A flush cover in the lower skin of a small aircraft's left wing also carries the servo that moves a control surface. Datum is the surface's hinge axis abreast of the pushrod; x runs outboard along it, swept back 30°, and y aft, square to it. The opening spans x -58 to 12 and y -79 to -28 mm, with 4 mm corner radii, and its screw posts stand at (-54, -74), (-54, -32), (8, -71) and (8, -32). The servo lies flat, 10 mm thick, its middle plane about 14 mm above the lower skin; its case spans x -44 to -9 and y -69 to -39 mm. Its lugs, 2 mm thick, are at (-18, -72), (-18, -36) and (-47, -54). The shaft lies at y -61, and a 3 mm thick arm at x -5 swings down through the skin to a ball 25 mm below the shaft, pulled with up to 36 N, and turns up to 36° each way from there. All screws are 2.2 mm tapping screws. Two a year will do.

As the servo hangs on the cover, it comes out once the pushrod and four screws are undone, and the wing needs no second opening. The cover must then carry 36 N at the end of a 25 mm arm without flexing. A skin of 1.6 mm is too thin for that: the ball pulls 11 mm below it, which twists it with 0.4 N m, and as only four corner screws hold it, it gives by some tenths of a millimetre at the ball. At 2.7 mm it is nearly five times as stiff, which leaves 0.1 or 0.2 mm, under half a degree at the arm. Any thicker, and its slope would lift it to the rim of the 3 mm seats at the screws.

Three 5 mm posts rise from it to the servo's lugs, with 1.8 mm pilots for the tapping screws. At 6 mm they would touch the servo's case on three sides with no play, and a print that comes out slightly full wouldn't let it in; 5 mm leaves 0.5 mm at each. PA12 powder printing makes posts and curved skin in one piece; a sheet cover would need a separate bracket.

The arm passes through a slot 5 mm wide and 31 mm long, 1 mm clear of it on each side. The edge stands 0.3 mm inside the opening. The four fixing holes are counterbored 4.6 mm, which sinks the heads, and the skin is thickened round them.

CAD program (FreeCAD, mm):

```python
"""Left inner servo hatch, built in the aircraft's axes: x toward the left wing tip, y aft from the nose, z up from the root chord.
The brief's datum on the hinge is STATIONS["inner"]."""

import math
import FreeCAD as App
import Part
from FreeCAD import Vector

ROOT, TIP = (370, 736, 1198, 0, 22, 17, -1, -17, -10, -3), (1260, 1425, 1590, 91, 104, 109, 111, 88, 98, 109)
GAP = 0.3
HINGE_AT = 0.59
HINGE_X = 691
ELEVONS = {"inner": (0, 243, 47), "outer": (243, 650, 286)}  # from, to, linkage
PUSHROD, HORN, WING_ARM, HORN_T = 62, 34, 25, 3  # centres of the rod; lengths of the horn and of the servo's arm
SERVO_BAY = (-58, 12, -79, -28)
WING_SERVO_LUGS = ((-11, -9), (25, -9), (7, -38))
BALL_W = 7
X, Y, Z = Vector(1, 0, 0), Vector(0, 1, 0), Vector(0, 0, 1)


def frame(origin, z, x):
    return App.Placement(origin, App.Rotation(x, z.cross(x), z, "ZXY"))


def shift(x, y, z, turn=0):
    """A move to a point, with a turn about the x axis there."""
    return App.Placement(Vector(x, y, z), App.Rotation(X, turn))


def rounded_block(x0, x1, y0, y1, z0, z1, r, at):
    box = Part.makeBox(x1 - x0, y1 - y0, z1 - z0, Vector(x0, y0, z0))
    upright = [e for e in box.Edges if abs(e.Vertexes[0].Z - e.Vertexes[1].Z) > 1]
    return box.makeFillet(r, upright).transformed(at.toMatrix())


def peg(d, z0, z1, at):
    return Part.makeCylinder(d / 2, z1 - z0, Vector(0, 0, z0)).transformed(at.toMatrix())


def foil_terms(p, q, e):
    """One side of an aerofoil as a polynomial in the root of the chord fraction, from its heights at 25, 64 and 100 %."""
    p, q = (p - 0.25 * e) / 0.375, (q - 0.64 * e) / 0.288
    a, b = (0.64 * p - 0.25 * q) / 0.39, (0.75 * q - 0.36 * p) / 0.39
    return 0, a, e, b - 2 * a, 0, a - b


def foil_height(heights, f):
    return sum(c * math.sqrt(max(f, 0)) ** k for k, c in enumerate(foil_terms(*heights)))


def bezier(points):
    curve = Part.BezierCurve()
    curve.setPoles(points)
    return curve.toShape()


def foil(nose, chord, up, upper, lower):
    def poles(terms):
        return [sum(math.comb(k, j) / math.comb(5, j) * terms[j] for j in range(k + 1)) for k in range(6)]

    def side(heights):
        return [nose + chord * f + up * h for f, h in zip(poles((0, 0, 1, 0, 0, 0)), poles(foil_terms(*heights)))]

    top, bottom = side(upper), side(lower)
    return Part.Wire([bezier(top), Part.LineSegment(top[-1], bottom[-1]).toShape(), bezier(bottom[::-1])])


def row_at(x):
    """The streamwise section at x in the wing."""
    return [a + (b - a) * (x - ROOT[0]) / (TIP[0] - ROOT[0]) for a, b in zip(ROOT, TIP)]


def row_sides(r):
    return [z - r[3] for z in r[4:7]], [z - r[3] for z in r[7:10]]


def row_foil(x, r):
    return foil(Vector(x, r[1], r[3]), Vector(0, r[2] - r[1], 0), Z, *row_sides(r))


def skin_z(x, y, side):
    """Height of the upper (1) or lower (-1) skin; side 0 is midway between them."""
    r = row_at(x)
    top, bottom = (r[3] + foil_height(h, (y - r[1]) / (r[2] - r[1])) for h in row_sides(r))
    return (top + bottom + side * (top - bottom)) / 2


def on_chord(x, f, side=0):
    r = row_at(x)
    y = r[1] + f * (r[2] - r[1])
    return Vector(x, y, skin_z(x, y, side))


HINGE_WAY = (on_chord(TIP[0], HINGE_AT) - on_chord(HINGE_X, HINGE_AT)).normalize()
HINGE = frame(on_chord(HINGE_X, HINGE_AT), HINGE_WAY.cross(Z.cross(HINGE_WAY)), HINGE_WAY)
SERVO_AHEAD = math.sqrt(PUSHROD ** 2 - (HORN - WING_ARM) ** 2)


def station(s):
    """On the hinge at a linkage, tilted so that the servo ahead of it lies midway between the skins."""
    p = HINGE.multVec(Vector(s - 25, -PUSHROD, 0))
    return HINGE * shift(s, 0, 0, -math.degrees(math.atan2(skin_z(p.x, p.y, 0) - p.z, PUSHROD)))


def underside(place, x, y):
    """z of the wing's lower skin in a station's axes."""
    z = 0
    for _ in range(4):
        p = place.multVec(Vector(x, y, z))
        z += skin_z(p.x, p.y, -1) - p.z
    return z


STATIONS = {k: station(e[2]) for k, e in ELEVONS.items()}
WING_ARM_Z = 2.5
WING_SERVOS = {k: s * frame(Vector(-BALL_W / 2 - HORN_T - WING_ARM_Z, -SERVO_AHEAD, 0), X, Y) for k, s in STATIONS.items()}
LUG_SCREWS = {k: [s * shift(x, 1, z, -90) for x, z in WING_SERVO_LUGS] for k, s in WING_SERVOS.items()}
HATCH_SCREWS = {k: [s * shift(x, y, underside(s, x, y) + 1.9, 180)
                    for x in (SERVO_BAY[0] + 4, SERVO_BAY[1] - 4)
                    for y in (SERVO_BAY[2] + (5 if x < 0 else 8), SERVO_BAY[3] - 4)]
                for k, s in STATIONS.items()}


def wing():
    return Part.makeLoft([row_foil(x, row_at(x)) for x in (ROOT[0] + 0.05, TIP[0] - 0.05)], True, True)


def servo_opening(k, inset=0, top=0):
    x0, x1, y0, y1 = SERVO_BAY
    return rounded_block(x0 + inset, x1 - inset, y0 + inset, y1 - inset, -40, top, 4 - inset, STATIONS[k])


def servo_hatch(k):
    skin = wing()
    posts = [peg(5, -30, -2, p) for p in LUG_SCREWS[k]]  # 0.5 mm clear of the servo's case
    # The skin is stiff enough for the servo's pull, and stays below the seats at the screws
    inner = skin.translated(Vector(0, 0, 2.7)).common(servo_opening(k, -1, 1))
    inner = inner.cut(posts + [peg(8, -1.1, 5, p) for p in HATCH_SCREWS[k]])
    cover = skin.common(servo_opening(k, GAP)).cut(inner)
    holes = [peg(1.8, -7, 0, p) for p in LUG_SCREWS[k]]
    holes += [peg(4.6, 0, 5, p).fuse(peg(2.5, -3, 1, p)) for p in HATCH_SCREWS[k]]
    cover = cover.cut(holes)
    # slot for the servo's arm
    arm_x = -BALL_W / 2 - HORN_T / 2
    half = (HORN_T + 2) / 2
    slot = rounded_block(arm_x - half, arm_x + half, -SERVO_AHEAD - 31 / 2, -SERVO_AHEAD + 31 / 2, -30, -30 + 25, 1.5, STATIONS[k])
    return cover.cut(slot).removeSplitter()


result = servo_hatch("inner")
Part.show(result)
```
